Base plate of a wafer prealigner; 300 a year. Datum: chuck axis, underside. It carries under 6 kg and 40 N of belt pull.

- Shelf below, y beyond ±75: M5 at x -42/111, y ±92; 4 mm dowels (34.5, ±92).
- Robot blade above: stay under z 12 and sink all heads.
- Spindle flange 91 x 5, top at z 10, six M3 on 81. Its 4 mm tube leaves at 30 degrees, 1.5 below the underside.
- Belt housing below: M5 (-36.5, ±38), (45, ±63), (126, ±63), (195, ±58); 4 mm dowels (0, ±63).
- Lamp barrel 20 at x 150, M3 from below (161.3, 6.5), (138.7, -6.5). Sensor plate: M3 (150, ±72).
- From z 8 up: wall x 164-168; frames, M4 from below x 179/243, y ±69.5, 3 mm dowels x 192/222, y ±69; motor plate, M4 x 196.6/223.6, y ±25, 16 mm pulley, x 207-214; tension block, M3 (242, ±8); manifold, M3 (218, 36/54).
- Cover lugs 150.2 apart behind x 168.
- Vacuum tube: clips below, M3 (72, 37), (140, 37), then up through the plate at y 45, x 170-204. Lamp lead up through it at (175, 0). On top: tie mounts, M3 (182, 35), (182, -42); barb for the belt housing's extraction, M5 (238, -34).

The plate has to be flat, light and full of accurately placed holes, so I mill it from aluminium 6061 and anodise it. The front is 200 wide and 10 thick, 2 under the blade's limit. Its M5 heads are 5 high and sit in counterbores 7 deep, so they end 2 below the surface.

Behind x 163.5 the top drops to z 8 for the tower. The step ends 0.5 short of the wall, so the dowelled frames alone place the wall. The tongue is 149 wide and passes between the cover's lugs with 0.6 on each side.

The spindle flange lies in a recess 91 across and 5 deep, on a ring left round a 73 hole. A groove 2 deep in the underside lets the vacuum tube leave straight, since the tube's top stands 0.5 above that face. The lamp's threads are blind, so they don't open toward the wafer.

The two holes for the shelf's dowels are reamed to 4.03, like those for the housing's dowels. A standard m6 dowel measures 4.004 to 4.012: it would bind in a plain 4.00 hole, and has at least 0.018 of play in this one.

The model, in build123d:

```python
"""Deck. Origin: the chuck axis, on the underside."""

import math
from build123d import *

pitch = {3: 0.5, 4: 0.7, 5: 0.8}
clear_d = {3: 3.4, 4: 4.5, 5: 5.5}
cbore_d = {3: 6.5, 4: 8, 5: 9.5}
cbore_h = {3: 3.5, 4: 4.5}
drill_point = 118
run_out = 3  # pitches drilled past a blind thread
slip = 0.03  # play of a pilot in its seat; a dowel's free hole is reamed this much over
press = 0.02  # a dowel's tight hole is reamed this much under
edge_r = 0.5  # rounded edges that a hand meets
short_thread = 5.5
foot_r = 5
step_r = 3.5
deck_nose, deck_end, deck_w, deck_t = -55, 163.5, 200, 10
deck_cbore_h = 7  # sinks the heads well under the robot's blade
tongue_end, tongue_w, tongue_t = 251.5, 149, 8
mount_xs, mount_ys = (-42, 111), (-92, 92)
mount_holes = [(x, y) for x in mount_xs for y in mount_ys]
mount_dowels = [(sum(mount_xs) / 2, y) for y in mount_ys]
jig_holes = [(125, -89), (125, 89), (133, 41)]  # M3, left free for a teaching jig
flank_y = 63
deck_screws = [(x, side * y) for x, y in ((-36.5, 38), (45, flank_y), (126, flank_y)) for side in (-1, 1)]
tongue_screws = [(195, y) for y in (-58, 58)]
housing_dowels = [(0, y) for y in (-flank_y, flank_y)]
dowel_d = 4
small_dowel_d = 3
small_dowel_depth = 6
spindle_hole_d, motor_hole_d = 73, 30
lamp_lead_x, lamp_lead_d = 175, 10
tube_y, tube_slot_x, tube_slot_l, tube_slot_w = 45, 187, 34, 8
tube_way_rs, tube_way_w, tube_way_h = (36, 60), 12, 2  # the chuck tube leaves its barb straight
clip_xs = (72, 140)
clip_reach = 8
extract_at = (238, -34)
tie_places = [(lamp_lead_x, 35), (lamp_lead_x, -42)]
tie_reach = 7
tower_w = 160
wall_t = 4
wall_gap = 0.5  # from the deck's step; the dowelled frames place the wall
wall_x = deck_end + wall_gap
tower_x = wall_x + wall_t
frame_foot_xs = (179, 243)
frame_foot_y = 69.5
frame_dowel_xs, frame_dowel_y = (192, 222), 69
flange_d, flange_t, flange_pcd, flange_screws = 91, 5, 81, 6
feed_angle = 30
belt_pitch = 3
belt_l = 564
cord_offset = 0.38
chuck_teeth = 77
motor_teeth = 14
chuck_pulley_d, motor_pulley_d = (n * belt_pitch / math.pi - 2 * cord_offset for n in (chuck_teeth, motor_teeth))
spans_l = belt_l - belt_pitch * (chuck_teeth + motor_teeth) / 2
motor_x = round((spans_l + math.sqrt(spans_l**2 - 2 * (chuck_pulley_d - motor_pulley_d) ** 2)) / 4, 1)
belt_slack, belt_take_up = 5, 2  # the plate's travel each way; the belt passes the motor pulley's flange at 4.4
plate_slots = [(x, y) for x in (-13.5, 13.5) for y in (-25, 25)]
block_x = 242
block_screw_y = 8
optic_x = 150
sill_screw_y = 72
lamp_d = 20
lamp_screws, lamp_screw_angle, lamp_thread = 26, 30, 6.5
valve_x = 242
manifold_screws = [(-24, -9), (-24, 9)]
UNDER = (Align.CENTER, Align.CENTER, Align.MAX)


def facing(origin, normal):
    """A location whose z points along normal; on an upright face its y points up."""
    across = (1, 0, 0) if normal[2] else (-normal[1], normal[0], 0)
    return Plane(origin, x_dir=across, z_dir=normal).location


def circle_of(pcd, count, start=0):
    turns = [math.radians(start + k * 360 / count) for k in range(count)]
    return [(pcd / 2 * math.cos(t), pcd / 2 * math.sin(t)) for t in turns]


def on_top(points, z):
    return [Pos(x, y, z) for x, y in points]


def underneath(points, z):
    return [facing((x, y, z), (0, 0, -1)) for x, y in points]


def bored(d, depth):
    Cylinder(d / 2, depth, align=UNDER, mode=Mode.SUBTRACT)


def drilled(d, depth):
    bored(d, depth)
    point = Solid.make_cone(d / 2, 0, d / 2 / math.tan(math.radians(drill_point / 2)), Plane((0, 0, -depth), z_dir=(0, 0, -1)))
    add(point, mode=Mode.SUBTRACT)


def tapped(size, depth):
    drilled(size - pitch[size], depth + run_out * pitch[size])
    bored(size, depth)


def counterbored(size, through, depth=None):
    bored(clear_d[size], through)
    bored(cbore_d[size], depth or cbore_h[size])


def span(x0, x1, width, mode=Mode.ADD):
    """A rectangle from x0 to x1, even about the x axis."""
    with Locations(((x0 + x1) / 2, 0)):
        Rectangle(x1 - x0, width, mode=mode)


def corners(sketch, x, y=None):
    """The sketch's corners at x, on both sides at y if that is given."""
    return [v for v in sketch.vertices() if abs(v.X - x) < 1e-3 and (y is None or abs(abs(v.Y) - y) < 1e-3)]


flange_holes = circle_of(flange_pcd, flange_screws)
lamp_holes = circle_of(lamp_screws, 2, lamp_screw_angle)
sill_holes = [(0, -sill_screw_y), (0, sill_screw_y)]
frame_feet = [(x, side * frame_foot_y) for side in (-1, 1) for x in frame_foot_xs]
frame_dowels = [(x, side * frame_dowel_y) for side in (-1, 1) for x in frame_dowel_xs]
block_holes = [(0, -block_screw_y), (0, block_screw_y)]
clip_holes = [(x, tube_y - clip_reach) for x in clip_xs]
tie_holes = [(x + tie_reach, y) for x, y in tie_places]
deck_lamp_holes = [(optic_x + x, y) for x, y in lamp_holes]
deck_sill_holes = [(optic_x + x, y) for x, y in sill_holes]
deck_plate_holes = [(motor_x + x + (belt_take_up - belt_slack) / 2, y) for x, y in plate_slots]
deck_block_holes = [(block_x + x, y) for x, y in block_holes]
deck_manifold_holes = [(valve_x + x, tube_y + y) for x, y in manifold_screws]

with BuildPart() as deck:
    with BuildSketch() as plan:
        span(deck_nose, deck_end, deck_w)
        span(deck_end, tower_x, tower_w)
        span(tower_x, tongue_end, tongue_w)
        fillet(corners(plan, tongue_end), foot_r)
        fillet(corners(plan, deck_end, tower_w / 2), step_r)
        fillet(corners(plan, deck_nose) + corners(plan, deck_end, deck_w / 2) + corners(plan, tower_x, tower_w / 2), edge_r)
        with Locations([(tower_x + step_r, side * tongue_w / 2) for side in (-1, 1)]):
            Circle(step_r, mode=Mode.SUBTRACT)  # reliefs for the cover's lugs
    extrude(amount=deck_t)
    with BuildSketch(Plane.XY.offset(tongue_t)):
        span(deck_end, tongue_end, deck_w)
    extrude(amount=deck_t, mode=Mode.SUBTRACT)
    with Locations((0, 0, deck_t)):
        bored(flange_d, flange_t)
        bored(spindle_hole_d, deck_t)
    with Locations(on_top(mount_holes + deck_screws + tongue_screws, deck_t)):
        counterbored(5, deck_t, deck_cbore_h)
    with Locations(mount_dowels + housing_dowels):
        Hole((dowel_d + slip) / 2)
    with Locations(flange_holes + jig_holes + deck_sill_holes + deck_manifold_holes + deck_block_holes + tie_holes):
        Hole(3 / 2)
    with Locations(deck_plate_holes):
        Hole(4 / 2)
    with Locations(extract_at):
        Hole(5 / 2)
    for x, d in ((optic_x, lamp_d), (lamp_lead_x, lamp_lead_d), (motor_x, motor_hole_d)):
        with Locations((x, 0)):
            Hole(d / 2)
    with BuildSketch():
        with Locations((tube_slot_x, tube_y)):
            SlotOverall(tube_slot_l, tube_slot_w)
    extrude(amount=deck_t, mode=Mode.SUBTRACT)
    with Locations(underneath(frame_feet, 0)):
        counterbored(4, deck_t)
    with Locations(underneath(clip_holes, 0)):
        tapped(3, short_thread)
    with Locations(underneath(deck_lamp_holes, 0)):
        tapped(3, lamp_thread)
    with Locations(on_top(frame_dowels, tongue_t)):
        drilled(small_dowel_d - press, small_dowel_depth)
    with BuildSketch():
        with PolarLocations(sum(tube_way_rs) / 2, 1, feed_angle):
            SlotCenterToCenter(tube_way_rs[1] - tube_way_rs[0], tube_way_w)
    extrude(amount=tube_way_h, mode=Mode.SUBTRACT)

result = deck.part
```
